One pinion drives two gears in a toy and is also half of its overload clutch. It is fixed to an upright 2 mm steel shaft. With heights from the floor, an 80-tooth gear meshes 24 mm away, from 22 to 24.8 mm, and a 32-tooth gear 12 mm away, from 27.4 to 30.4 mm; both have module 0.5 and 20 degree teeth. A 4.6 mm boss ends below it at 22.25 mm. Between the gears it passes a 9.5 mm hole. At 32.8 mm the driving wheel rests on it with 7.7 N, through three ridges that cross the centre 60 degrees apart, each 1.5 mm wide at the root, 0.3 mm at the crest and 0.6 mm high, within a 6.2 mm circle. They should slip at 30 to 40 mN m. Make 200,000 a year.

Both ratios come from one set of 16 teeth, since 24 and 12 mm both leave a pitch radius of 4 mm. The tips are 9 mm across and pass the 9.5 mm hole. The toothed length is 8 mm, from 22.4 to 30.4 mm, so it covers the upper gear and 2.4 mm of the lower one.

Above the teeth a hub rises another 2.4 mm to meet the wheel. Its face is 6.2 mm across and has three grooves that match the ridges. Their flanks stand at 45 degrees, so the ridges climb out under overload and drop back in. The slip torque is an estimate to be tested.

I mould it in acetal, fed from the underside, which keeps the clutch's face clean. The bore is 1.92 mm and grips over 7.5 mm. Above that it is relieved to 2.2 mm and more, and ends in a funnel, so the press fit does not swell the hub.

The model, in CadQuery:

```python
"""Tall pinion. It stands on z = 0, which is 22.4 mm above the floor, and its shaft runs along z."""

import math
import cadquery as cq

WALL = 1.5
MODULE, PRESSURE, ADDENDUM, DEDENDUM, THINNING = 0.5, 20, 0.5, 0.65, 0.07  # contact ratio 1.1 with the shafts 0.25 too far apart
GEAR_TEETH = 16
SHAFT_D = 2
GRIP = 0.08
RUN_PLAY = 0.2
LEAD_IN = 0.7
PRESS_BORE, RUN_BORE = SHAFT_D - GRIP, SHAFT_D + RUN_PLAY
GEAR_W = 3.5
TALL_W = 8
TALL_Z = 22.4
CLUTCH_HUB, CLUTCH_RIDGES, CLUTCH_RIDGE = 6.2, 3, (1.5, 0.3, 0.6)  # a ridge runs right across the hub: width at root and crest, height
MOTOR_FLATS = 15.1
HOUSING_Z = 25.5
MOTOR_Z = HOUSING_Z + WALL + MOTOR_FLATS / 2
WORM_WHEEL_Z = MOTOR_Z - GEAR_W / 2


def polar(radius, degrees):
    return radius * math.cos(math.radians(degrees)), radius * math.sin(math.radians(degrees))


def slope(degrees):
    return math.tan(math.radians(degrees))


def cone(r0, r1, z0, z1):
    """A round solid on the z axis, with radius r0 at z0 and r1 at z1."""
    outline = [(0, z0), (r0, z0), (r1, z1), (0, z1)]
    return cq.Workplane("XZ").polyline(outline).close().revolve(360, (0, 0, 0), (0, 1, 0))


def gear_outline(teeth):
    """An involute spur gear with a tooth on +x."""
    pitch = MODULE * teeth / 2
    base, root, tip = pitch * math.cos(math.radians(PRESSURE)), pitch - DEDENDUM, pitch + ADDENDUM

    def involute(radius):
        a = math.acos(min(base / radius, 1))
        return math.tan(a) - a

    def at(radius, side, tooth):
        half = math.degrees((math.pi / 2 - THINNING / MODULE) / teeth + involute(pitch) - involute(radius))
        return polar(radius, 360 * tooth / teeth + side * half)

    middle = (base + tip) / 2
    outline = cq.Workplane("XY").moveTo(*at(root, -1, 0))
    for k in range(teeth):
        if k > 0:
            outline = outline.lineTo(*at(root, -1, k))
        outline = (
            outline.lineTo(*at(base, -1, k))
            .threePointArc(at(middle, -1, k), at(tip, -1, k))
            .lineTo(*at(tip, 1, k))
            .threePointArc(at(middle, 1, k), at(base, 1, k))
            .lineTo(*at(root, 1, k))
        )
    return outline.close()


top = WORM_WHEEL_Z - TALL_Z
hub = cone(CLUTCH_HUB / 2 + (top - TALL_W) * slope(3), CLUTCH_HUB / 2, TALL_W, top)
bore = cq.Workplane("XY").circle(PRESS_BORE / 2).extrude(top)

relief_r, relief_z = (RUN_BORE + 0.3) / 2, TALL_W - 0.5  # only the toothed length grips the shaft
relief = cone(relief_r - (top - relief_z) * slope(3), relief_r, relief_z, top)
funnel = cone(RUN_BORE / 2 - 0.2, RUN_BORE / 2 + LEAD_IN, top - LEAD_IN - 0.2, top)

pinion = gear_outline(GEAR_TEETH).extrude(TALL_W).union(hub).cut(bore).cut(relief).cut(funnel)

root, crest, height = CLUTCH_RIDGE
ridge = (
    cq.Workplane("XZ")
    .polyline([(-root / 2, top), (root / 2, top), (crest / 2, top - height), (-crest / 2, top - height)])
    .close()
    .extrude(CLUTCH_HUB, both=True)
)
for k in range(CLUTCH_RIDGES):
    pinion = pinion.cut(ridge.rotate((0, 0, 0), (0, 0, 1), 180 * k / CLUTCH_RIDGES))

result = pinion
```
